We need the cross wall of a ram, the part of a patient table that goes up and down.

Datum: the top of the ram's floor plate, and the ram's mid-plane. The wall stands on the floor plate between two side plates, whose inner faces are 124 mm either side of the mid-plane. The side plates' rear edges are 6 mm behind the wall's rear face. Two upright ribs, 12 mm thick, stand against that rear face, 44 mm either side of the mid-plane and up to 240 mm high. They hold the lower pin of the tilt drive, 156 mm behind the wall, which pulls upward with 14 kN and briefly with 25 kN.

A tilting frame above leaves 330 mm of height. The lift's screw runs 79 mm ahead of the wall's rear face, and needs 30 mm free round its axis. All neighbours are structural steel. It stays dry, hidden behind covers. 300 a year.

The ribs try to tip: 14 kN x 0.156 m = 2.2 kN m. Over their height of 240 mm that becomes a push of about 9 kN near the top of the wall, shared by two ribs.

Each rib loads the wall 80 mm from a side plate, so the bending moment is 4.6 kN x 80 mm = 370 N m. If only the top 120 mm of a 15 mm plate resists it, the stress is 82 MPa, and about 146 MPa at the drive's peak. S355 takes both. In a 10 mm plate the peak would give 330 MPa, too near yield.

So the wall is a plain rectangle of 15 mm S355, 248 x 260 mm, laser cut. The width fills the gap between the side plates, so that it can be welded along both. The height goes 20 mm past the ribs, which leaves room to carry their welds round the top. It has no holes, and is powder coated with the finished ram.

CAD program (build123d, mm):

```python
"""Ram wall. The top of the ram's floor plate is at z = 350, the ram's mid-plane at y = 0, and the wall's rear face at x = 59; +x points to the rear."""

import math
from build123d import *

SWIVEL_PLATE_HALF = 195
POST_T = 25
POST_SEAT = 4
RAM_SEAT = 2
SHIM = 1
GUIDE_BLOCK = (48, 84, 36)
RAM_X = (-135, 65)
RAM_T = 15
NUT_PLATE_Z = (330, 350)
HERE = Location()
PLANES = {"x": (Plane.YZ, 1), "y": (Plane.XZ, -1), "z": (Plane.XY, 1)}


def outline(points):
    """A face through (u, v) corners; a third number rounds the corner, or chamfers it if negative, and ("arc", u, v) bends the side through that point."""
    if isinstance(points, Face):
        return points
    plain, edges = [p[1:] if p[0] == "arc" else p[:2] for p in points], []
    back = lambda p, q: tuple(u + (u - v) * p[2] / math.dist(p[:2], q) for u, v in zip(p[:2], q))
    points = [q for k, p in enumerate(points) for q in ([back(p, plain[k - 1]), back(p, plain[(k + 1) % len(plain)])] if p[0] != "arc" and len(p) == 3 and p[2] < 0 else [p])]
    if sum(a[0] * b[1] - a[1] * b[0] for a, b in zip(plain, plain[1:] + plain[:1])) < 0:
        points = points[::-1]
    for k, p in enumerate(points):
        if p[0] != "arc":
            q = points[(k + 1) % len(points)]
            edges.append(Edge.make_three_point_arc(p[:2], q[1:], points[(k + 2) % len(points)][:2]) if q[0] == "arc" else Edge.make_line(p[:2], q[:2]))
    face = Face(Wire(edges))
    for p in points:
        if p[0] != "arc" and len(p) == 3 and p[2]:
            face = face.fillet_2d(p[2], [min(face.vertices(), key=lambda v: math.dist((v.X, v.Y), p[:2]))])
    return face if face.normal_at().Z > 0 else -face


def rect(u0, u1, v0, v1, r=0, r1=None):
    """Corners of a rectangle, rounded by r at u0 and by r1 at u1."""
    r1 = r if r1 is None else r1
    return [(u0, v0, r), (u1, v0, r1), (u1, v1, r1), (u0, v1, r)]


def prism(axis, points, a, b, mode=Mode.ADD, at=HERE, taper=0):
    """Extrudes an outline (in y z, x z or x y) along the axis from a to b."""
    plane, sign = PLANES[axis]
    face = (at * plane.offset(sign * a).location) * outline(points)
    way = Plane(at * plane.location).z_dir * sign * math.copysign(1, b - a)
    extrude(face if face.normal_at().dot(way) > 0 else -face, amount=abs(b - a), taper=taper, mode=mode)


RAM_HALF = SWIVEL_PLATE_HALF - POST_T + POST_SEAT - SHIM - GUIDE_BLOCK[2] + RAM_SEAT

half = RAM_HALF - RAM_T
with BuildPart() as part:
    prism("x", rect(-half, half, NUT_PLATE_Z[1], 610), RAM_X[1] - 6 - RAM_T, RAM_X[1] - 6)

result = part.part
```
